The rover's drill hangs on a tall column that is screwed down only at its foot. Where it passes the chassis's top plate it needs a second hold, and that is your part.

The column's front face is the datum, with the plate's upper side. The face has two upright T-slots, 20 mm to either side of its middle, for M8 slot nuts at any height. The plate has two M8 threads, also 20 mm either side, 32 mm ahead of the face.

Jolts at the drill's head push or pull the column here with about 600 N, fore and aft. The column must come out for service, and its height may vary by a millimetre or so. A cable gland stands 49 mm to one side of the middle. One piece a year.

Two faces at right angles, each with a pair of M8 screws: a piece of aluminium angle does this as it comes from the rack. It is sawn to 80 mm, the width that surrounds both screws and clears the gland by 9 mm, and drilled in a jig.

Each leg is 50 mm long, with two 9 mm holes 32 mm from the heel and 40 mm apart. The slot nuts slide up or down until the brace lies flat on the plate, so the column's height needs no shim. Four screws free it for service.

The push of 600 N bends the upright leg over 32 mm, from the screws to the heel: 19 N m. The same moment can reach the plate's screws, where the holes leave 62 mm of width. With a 6 mm wall that is a section modulus of 372 mm³, and 52 MPa.

The brace is symmetric and both legs are drilled alike, so it can't be fitted the wrong way round.

The model, in build123d:

```python
"""Column brace."""

from build123d import *

CLEAR = {3: 3.4, 4: 4.5, 5: 5.5, 6: 6.6, 8: 9, 10: 11, 12: 13}
COLUMN = (80, 50)
T_SLOT = (20, 8.4, 4, 20, 12)  # off the middle, mouth, lip, width, depth
BRACE, BRACE_HOLES = (50, 6), 32
TO_X = {1: Rot(0, 90, 0), -1: Rot(0, -90, 0)}
TO_Y = {1: Rot(-90, 0, 0), -1: Rot(90, 0, 0)}


def outline(points, radius=0):
    with BuildSketch() as sketch:
        with BuildLine():
            Polyline(points, close=True)
        make_face()
        if radius:
            fillet(sketch.vertices(), radius)
    face = sketch.face()
    return face if face.normal_at().Z > 0 else -face


def angle_section(wide, high, wall):
    return outline([(0, 0), (wide, 0), (wide, wall), (wall, wall), (wall, high), (0, high)])


with BuildPart() as brace:
    extrude(angle_section(BRACE[0], BRACE[0], BRACE[1]), COLUMN[0] / 2, both=True)
    for side in (-1, 1):
        with Locations(Pos(BRACE_HOLES, 0, side * T_SLOT[0]) * TO_Y[1], Pos(0, BRACE_HOLES, side * T_SLOT[0]) * TO_X[1]):
            Hole(CLEAR[8] / 2)

result = brace.part
```
